Three seams of a robot arm are held by round clamps whose screws lie open in the rim, and each needs a cover that a fitter can take off by hand. The clamp has a turned seat of Ø148, 10 mm wide; at one side of the seat a Ø151 rim stands up, and at the other the next shell, Ø150 or Ø151, begins 0.5 mm beyond the seat's end. At two seams that shell turns slowly past the cover. People touch the arm, and water may splash it, though the real seal lies deeper inside. 12,000 covers a year, with no money for a mould.

A plain elastic band does the job: it needs no fastener, and for service it rolls aside onto the shell beside the clamp. I slice it from NBR tube, which needs no mould.

Free, the ring is Ø145 inside, so on the Ø148 seat it is stretched by 2% and stays put. To get there it must pass a Ø151 shell, a stretch of 4%, which hands can manage. The wall is 3 mm. Fitted, it stands about 1.5 mm proud of a Ø151 shell and 2 mm proud of a Ø150 one, and gives a soft edge where a hand may meet the seam.

Its width is 10.5 mm: the 10 mm seat, with the screw openings in it, plus the 0.5 mm gap. The ring thus just meets the next shell and keeps dirt out. Where that shell turns, the end face may rub and wear, so the ring counts as a spare part. Being closed, a new one cannot be laid round a joined seam as it comes: the fitter cuts it through once at a slant, lays it round the shell beside the clamp, bonds the ends with cyanoacrylate and rolls it into place.

CAD program (build123d, mm):

```python
"""Large flat ring."""

import math
from dataclasses import dataclass
from build123d import *

LIP_HEIGHT = 3
SOCKET_BACK = -9
CORD = 1.5
BAND, STRETCH, CLAMP_BAND, SCREW_BAND = 1.5, 0.02, 10, 7  # how far the free rubber ring's outside lies beyond its seat's radius (fitted, it stands 3 over the seat), its stretch, and the widths of the seats
SLIDE_RING = 0.8
SEAM_GAP = 0.5


@dataclass(frozen=True)
class Clamped:
    """Toothed flanges in a split vee clamp."""
    name: str
    r: float
    lip: float
    pilot: float
    screw: int
    screw_r: float
    back = SOCKET_BACK
    neck = property(lambda c: c.lip - LIP_HEIGHT)
    bore = property(lambda c: c.pilot - 8)
    pin_r = property(lambda c: c.pilot - 4.5)
    o_ring = property(lambda c: round(2 * (c.pilot - CORD)))


LARGE_SEAM = Clamped("Large", r=75, lip=62, pilot=55, screw=5, screw_r=68)


def eased(points):
    """A closed outline with its corners rounded or chamfered: each point, with the centre of the arc that reaches it."""
    out = []
    for before, here, after in zip([points[-1], *points[:-1]], points, [*points[1:], points[0]]):
        p, size = Vector(*here[:2]), here[2] if len(here) > 2 else 0
        a, b = ((Vector(*q[:2]) - p).normalized() for q in (before, after))
        half = math.acos(max(-1, min(1, a.dot(b)))) / 2
        if size > 0:
            run = size / math.tan(half)
            out += [(p + a * run, None), (p + b * run, p + (a + b).normalized() * (size / math.sin(half)))]
        else:
            out += [(p - a * size, None), (p - b * size, None)] if size else [(p, None)]
    return out


def outline(points, plane=Plane.XZ):
    path = eased(points)
    with BuildSketch(plane) as sketch:
        with BuildLine():
            for (start, _), (end, centre) in zip([path[-1], *path[:-1]], path):
                if centre is None:
                    Line(start, end)
                else:
                    ThreePointArc(start, centre + ((start + end) / 2 - centre).normalized() * (start - centre).length, end)
        make_face()
    return sketch.sketch


def band(inner, outer, low, high):
    return [(inner, low), (outer, low), (outer, high), (inner, high)]


def drill(holes):
    """Cuts the holes in the piece that is being built."""
    cutters = []
    for h in holes:
        r, core, lead = h.d / 2, h.core / 2, -0.5
        mouth = [(r, lead)]
        if h.seat:
            mouth = [(h.seat[0] / 2, lead), (h.seat[0] / 2, h.seat[1]), (r, h.seat[1])]
        if h.sink:
            mouth = [(h.sink / 2 - lead, lead), (r, h.sink / 2 - r)]
        wall = [(r, h.thread), (core, h.thread), (core, h.depth)] if 0 < h.thread < h.depth else [(r, h.depth)]
        section = outline([(0, lead), *mouth, *wall, (0, h.depth + 0.6 * core * h.blind)])
        cutters.append(Plane(h.at, z_dir=h.along) * Solid.revolve(section.face(), 360, Axis.Z))
    add(cutters, mode=Mode.SUBTRACT)


def flat_ring_section(c):
    """Drawn free, inside the seat over which it is stretched"""
    seat, width = (c.r - 1, CLAMP_BAND + SEAM_GAP) if isinstance(c, Clamped) else (c.step + SLIDE_RING, SCREW_BAND)
    return band(round(seat * (1 - STRETCH), 1), seat + BAND, 0, width)


section = flat_ring_section(LARGE_SEAM)
holes = ()

with BuildPart() as piece:
    revolve(outline(section), Axis.Z)
    if holes:
        drill(holes)

result = piece.part
```
